All cables of a robot arm enter through the rear of its cast base. This plate closes that opening and carries the connectors. Sizes are in mm from the opening's centre, x to the right and y up.

- Opening 404 × 100; flat face round it 480 × 164; 2 mm rubber gasket between.
- M6 threads in the casting at (±214, ±61) and (±72, ±61).
- Three power connectors at x = −170, −85 and 0: each needs a 35 × 60 cut-out and M4 screws at ±16, ±41.5 from its centre.
- Air fitting, M20 neck, at (52, 28); signal connector, M32 neck, at (53, −22); M5 earth point at (−127, −25).
- A battery board, 90 × 80, comes out rearward at x = 140 on its own 120 × 106 cover, screwed with M4 at ±54, ±34. The plate stays in place meanwhile.
- Spray; hands touch the rim.
- 300 a year.

The plate must seal a wide opening and hold connectors that people pull on. I make it 452 × 144 mm, which laps the opening by 24 mm at the sides and 22 mm above and below, enough for the gasket and the M6 screws.

It is laser cut from 5 mm mild steel and painted. The laser makes every cut-out in one pass. Five millimetres also gives the M4 and M5 screws a thread in the plate itself, about seven turns for M4, so nobody has to hold a nut behind the battery cover when it is changed.

The battery opening is 96 × 86 mm and passes the board with 3 mm to spare on each side. The round holes are 0.5 mm over their necks. The narrowest web between cut-outs for connectors, beside the signal connector, is 19 mm. Both edges of the outline get a 0.5 mm chamfer for the hands.

The part in FreeCAD (millimetres):

```python
"""Connector plate."""

import FreeCAD as App
import Part
from FreeCAD import Vector


def both_sides(points):
    """Points at +x, followed by their mirror images in the order that closes an outline."""
    return (*points, *((-x, y) for x, y in reversed(points)))


EDGE = 0.5  # off cut edges that a hand meets
THICK_SHEET = 5
PANEL_SIZE = (452, 144)
PANEL_BOLTS = both_sides(((214, -61), (214, 61), (72, 61), (72, -61)))
PANEL_BOLT_HOLE = 6.6
SOCKETS_X, SOCKET_CUTOUT, SOCKET_HOLES = (-170, -85, 0), (35, 60), both_sides(((16, -41.5), (16, 41.5)))  # Han 10 B bulkhead housing
SOCKET_BOLTS = tuple((x + u, v) for x in SOCKETS_X for u, v in SOCKET_HOLES)
SOCKET_THREAD = 4
AIR_AT, AIR_HOLE = (52, 28), 20
SIGNAL_AT, SIGNAL_HOLE = (53, -22), 32
EARTH_AT = (-127, -25)
EARTH_THREAD = 5
BOARD_X = 140
HATCH_OPENING = (96, 86)
HATCH_BOLTS = tuple((BOARD_X + u, v) for u, v in both_sides(((54, -34), (54, 34))))
HATCH_THREAD = 4


def slab(width, height, radius, x=0):
    """A sheet-thick block with rounded corners, centred on (x, 0)."""
    block = Part.makeBox(width, height, THICK_SHEET, Vector(x - width / 2, -height / 2, 0))
    corners = [e for e in block.Edges if e.BoundBox.ZLength > THICK_SHEET / 2]
    return block.makeFillet(radius, corners)


def drill(d, spots):
    """Cutters for through holes of diameter d."""
    return [Part.makeCylinder(d / 2, THICK_SHEET + 2, Vector(x, y, -1)) for x, y in spots]


# Flat piece with both edges of its outline chamfered
panel = slab(*PANEL_SIZE, 8)
rims = [e for e in panel.Edges if e.BoundBox.ZLength < THICK_SHEET / 2]
panel = panel.makeChamfer(EDGE, rims)

# Openings
cutters = [slab(*SOCKET_CUTOUT, 2, x) for x in SOCKETS_X]
cutters.append(slab(*HATCH_OPENING, 4, BOARD_X))

# Clearance holes
cutters += drill(PANEL_BOLT_HOLE, PANEL_BOLTS)
cutters += drill(AIR_HOLE + 0.5, (AIR_AT,))
cutters += drill(SIGNAL_HOLE + 0.5, (SIGNAL_AT,))

# Threads, at their nominal diameter
cutters += drill(SOCKET_THREAD, SOCKET_BOLTS)
cutters += drill(EARTH_THREAD, (EARTH_AT,))
cutters += drill(HATCH_THREAD, HATCH_BOLTS)

result = panel.cut(cutters)
Part.show(result)
```
